Please design the frame that holds a filter cloth in a pool cleaner's dirt basket. The owner pulls it out to rinse it, so cloth and frame must stay together.

Datum: the middle of the panel's lower edge. The basket's wall has eight windows, 23 mm wide at 28 mm pitch, centred on the datum, from 7 to 125 mm up; 5 mm mullions stand between them. Inside, the wall is 237 mm long at the bottom and there is 139.5 mm of height under the lid. Fingers keep the panel at the wall: the lower ones leave 2.4 mm for its thickness at their roots and about 3 mm at their tips, the upper ones a little over 3 mm.

The cloth comes cut to 232 x 135 mm, 0.5 mm thick. Water flows from the basket's inside outward, and a blocked cloth pushes the panel against the mullions with 0.05 bar. Chlorinated water, hose jets and thumbs are the rest of its life. 80,000 a year.

Cloth and frame must not part under a hose, so the grid is moulded directly onto the cloth, in PP.

The panel is 236 x 139 mm and 2.5 mm thick, with 4 mm corners, which drops in with about half a millimetre to spare each way. The lower fingers nip its edge by 0.1 mm at their roots, which PP gives. Its upright bars lie exactly on the basket's 5 mm mullions, so they block no extra flow and are supported all along. Two cross bars, 4 mm wide, divide each window into three openings of 23 x 37 mm, so that the cloth bulges less.

Under 0.05 bar a cross bar carries 41 x 23 x 0.005 = 4.7 N. With 2 mm of plastic behind the cloth, that bends it with about 5 MPa.

The cloth lies flush in the inner face, so the flow presses it onto the grid instead of peeling it off. A 2 mm rim surrounds its edge. The mould is a flat two-plate tool that shuts on the cloth in every opening. With square walls the grid would shrink tight onto its 24 cores, so the openings and the outer edge have 1° of draft, which makes each bar 0.07 mm narrower at the basket's wall than at the cloth.

The model, in CadQuery:

```python
"""Filter panel. A grid that is moulded onto its cloth. It stands inside the basket, where the flow presses it on the mullions,
and lifts out to be rinsed or changed.
Origin in the middle of the face that lies on the basket's wall, 69.5 mm above the brief's datum; y is up, and z looks into the basket.
The heights below are the cleaner's own, in which the datum lies at PANEL_LOW."""

import cadquery as cq

BASKET_TOP = 194.5
RIM_LOW = 181
WINDOWS = 8
WINDOW_PITCH = 28
MULLION = 5
WINDOW_LOW = 62
WINDOW_HIGH = RIM_LOW - 1
PANEL_L, PANEL_LOW, PANEL_T, CLOTH_T, PANEL_ROWS, PANEL_BAR = 236, 55, 2.5, 0.5, 3, 4
PANEL_H, PANEL_Z = BASKET_TOP - 0.5 - PANEL_LOW, (BASKET_TOP - 0.5 + PANEL_LOW) / 2
PANEL_RIM = 2
DRAFT, FLARE = 1, 0.035  # degrees, and what they add to each side of an opening from the cloth to the basket's wall
CLOTH_L, CLOTH_H = PANEL_L - 2 * PANEL_RIM, PANEL_H - 2 * PANEL_RIM


def rounded_rect(length, height, radius):
    return cq.Sketch().rect(length, height).vertices().fillet(radius).reset()


def make_filter_cloth():
    """Polyester mesh."""
    return cq.Workplane("XY").placeSketch(rounded_rect(CLOTH_L, CLOTH_H, 2)).extrude(CLOTH_T)


row = (WINDOW_HIGH - WINDOW_LOW + PANEL_BAR) / PANEL_ROWS
panel = (
    cq.Workplane(cq.Plane(origin=(0, 0, PANEL_T), xDir=(1, 0, 0), normal=(0, 0, -1)))
    .placeSketch(rounded_rect(PANEL_L, PANEL_H, 4))
    .extrude(PANEL_T, taper=DRAFT)
)

# the mould's cores, widest at the basket's wall
core = (
    cq.Workplane("XY")
    .placeSketch(rounded_rect(WINDOW_PITCH - MULLION + 2 * FLARE, row - PANEL_BAR + 2 * FLARE, 2 + FLARE))
    .extrude(PANEL_T, taper=DRAFT)
    .val()
)
cores = (
    cq.Workplane("XY", origin=(0, (WINDOW_LOW + WINDOW_HIGH) / 2 - PANEL_Z, 0))
    .rarray(WINDOW_PITCH, row, WINDOWS, PANEL_ROWS)
    .eachpoint(lambda loc: core.moved(loc), True)
)

result = panel.cut(cores).cut(make_filter_cloth().translate((0, 0, PANEL_T - CLOTH_T)))
```
